A low camera has to look down on the ball from above a robot's kicker, and this part carries it over the moving lever. With the floor as datum, two upright side plates, 10 mm thick, have inner faces 196 mm apart. Each has M4 clearance holes at 249 and 289 mm, one above the other. The lever swings midway between them and reaches 352 mm. The camera's foot stands at 415 mm, is 20 mm wide, and has two M4 threads from below, 9 mm to one side of the middle and 1 mm to the other. A knock of 100 N from the front can strike the lens 130 mm above the foot. One per robot, five a year.

The camera needs a bridge between the two side plates, high enough for the lever. One flat bar bent twice gives that without joints: 196 mm wide outside, its top at 415 mm, and its legs down to 240 mm.

The bar is 15 by 6 mm. The knock acts 256 mm above the upper leg screws and bends both legs the stiff way, with 12.8 N m each. Less the screw hole, a leg has 221 mm³ of section modulus, so the stress is about 58 MPa. The same knock twists the top with up to 6.8 N m beside the foot, about 50 MPa in shear. 5052-H32 takes twice that, and it bends well. The inside radius of 10 mm is generous for 6 mm bar and keeps the outer skin from cracking.

The legs stand inside the plates and are tapped M4, so their screws go in from outside and no nut is needed near the lever. The two top holes are plain, for screws up into the camera's foot. All holes are drilled in a jig after bending, so the bends' tolerance doesn't shift them.

The part in CadQuery (millimetres):

```python
"""Hoop. Its top lies on z = 0."""

import cadquery as cq

CLEAR = {3: 3.4, 4: 4.5, 5: 5.5, 6: 6.6}
FRAME_X = 108
CHEEK_T = 10
HOOP_W = 15
HOOP_T = 6
HOOP_R = 10
HOOP_TOP = 415
HOOP_FOOT = 240
HOOP_SCREWS = (249, 289)
HOOP_X = FRAME_X - CHEEK_T
FOOT_X = -14
FOOT_SCREWS = (5, 15)


def block(half, top, r):
    """A block from the hoop's feet up to top, with its upper corners rounded."""
    foot = HOOP_FOOT - HOOP_TOP
    return (
        cq.Workplane("XY", origin=(0, 0, foot))
        .box(2 * half, HOOP_W, top - foot, centered=(True, True, False))
        .edges("|Y and >Z")
        .fillet(r)
    )


hoop = block(HOOP_X, 0, HOOP_R + HOOP_T).cut(block(HOOP_X - HOOP_T, -HOOP_T, HOOP_R))

foot_holes = (
    cq.Workplane("XY")
    .pushPoints([(FOOT_X + x, 0) for x in FOOT_SCREWS])
    .circle(CLEAR[4] / 2)
    .extrude(-HOOP_T)
)
side_holes = (
    cq.Workplane("YZ")
    .pushPoints([(0, z - HOOP_TOP) for z in HOOP_SCREWS])
    .circle(4 / 2)  # M4
    .extrude(HOOP_X, both=True)
)

result = hoop.cut(foot_holes).cut(side_holes)
```
